- Closes the underside of a welded steel wall box and lets in its cables.
- Datum: the box's outer back face and its vertical centre line.
- Fits between side walls 397.6 apart and stands on the back sheet's inner face, 1.21 forward. The back-to-side bends have a 1.2 inside radius.
- Continues the side walls' front frame: a rim at 101 turned in 11, then a lip forward to 115.3, both 1.21 thick. The corners must close; the neighbouring bends have a 2.4 outside radius.
- A tab 28 square and 1.9 thick is welded behind the rim in each corner.
- Cable glands: M25 × 1.5 at x -150 and M20 × 1.5 at x -106, both 35 forward. Their nuts are 32 and 26 across flats.
- The gland threads must drop freely through the finished holes.
- Load: cable pull and foam pressure only.
- Flanges at least 5.5 thicknesses.
- Quantity: 1,000 a year.

This panel has to carry the side walls' frame round the corner, so it uses the same 1.21 mm DC01, the same section and the same 1.2 mm bend radius. It is laser cut, folded, welded in and coated with the box.

The rim is mitred at both ends and the lip cut square, leaving a 0.3 mm seam for the weld. Two small reliefs at the rim's corners clear the neighbours' bends. Each corner also keeps two wider openings: about 1.4 by 1.2 mm at the relief, and 2.6 mm square where the rim turns into the lip. The weld must fill both, the second against the tab behind the rim, or the corner stays open. The wall's back corners are chamfered 1.2 mm, because square ones would ride up on the bends between back and sides.

The gland holes are 25.5 and 20.5 mm. Powder up to 0.12 mm thick takes 0.24 mm off each diameter, so the threads still drop through. At 44 mm between centres, the two lock nuts keep about 10 mm between their corners, even when these point at each other.

The part in build123d (millimetres):

```python
"""Bottom panel. x points up from its underside, y to the left (the brief's x with its sign changed), z forward from the box's outer back face."""

from build123d import *

WIDTH = 400
DEPTH = 120
SHEET, BEND_R = 1.21, 1.2
SEAM = 0.2  # half the gap in the rim's mitres, measured along the rim and drawn before the weld fills it
RIM, LIP_Y = 11, 4.7  # turned-in rim and sealing lip
TAB_T = 1.9
PILLAR = 19
GLAND_Y, GLAND_PLAY, SUPPLY_X, SIGNAL_X = 85, 0.5, -150, -106
GLANDS = {25: SUPPLY_X, 20: SIGNAL_X}  # IEC 62444 M25 and M20 x 1.5
TAB_Y = SHEET + PILLAR + TAB_T
RIM_Y = TAB_Y - TAB_T - SHEET
SIDE_DEEP, OUTER_R = DEPTH - RIM_Y, BEND_R + SHEET


def bent_section(middle_line, thickness, radius):
    with BuildSketch() as section:
        with BuildLine():
            FilletPolyline(*middle_line, radius=radius + thickness / 2)
        trace(line_width=thickness)
    return section.sketch


def box_side(length, end_inset, *start):
    """A wall on x = 0, with the rim mitred and the lip cut square at both ends; start is how its middle line begins, (x, z)."""
    half = SHEET / 2
    section = bent_section([*start, (half, SIDE_DEEP - half), (RIM - half, SIDE_DEEP - half), (RIM - half, DEPTH - LIP_Y)], SHEET, BEND_R)
    mitre = [(-1, end_inset), (OUTER_R, end_inset), (OUTER_R, OUTER_R + SEAM), (RIM - OUTER_R, RIM - OUTER_R + SEAM),
             (RIM - OUTER_R, RIM + SEAM), (RIM + 1, RIM + SEAM)]
    with BuildPart() as side:
        extrude(Plane.XZ * section, length, both=True)
        with BuildSketch():
            Polygon(*[(x, inset - length / 2) for x, inset in mitre], *[(x, length / 2 - inset) for x, inset in mitre[::-1]], align=None)
        extrude(amount=DEPTH, mode=Mode.INTERSECT)
    return side.part


def make_top_panel():
    """Welded flush into the body's end."""
    side = box_side(WIDTH, SHEET, (SHEET / 2, SHEET))
    with BuildPart() as panel:
        add(side)
        chamfer(panel.edges().filter_by(Axis.X).group_by(Axis.Z)[0], BEND_R)
        with Locations((0, 0, SIDE_DEEP)), GridLocations(0, WIDTH, 1, 2):  # clears the bends of the body's rim
            Box(2 * OUTER_R, 2 * (OUTER_R + SEAM), 2 * OUTER_R, mode=Mode.SUBTRACT)
    return panel.part


plain = make_top_panel()
with BuildPart() as panel:
    add(plain)
    for d, x in GLANDS.items():
        with Locations(Plane.YZ), Locations((-x, DEPTH - GLAND_Y)):
            Hole((d + GLAND_PLAY) / 2)

result = panel.part
```
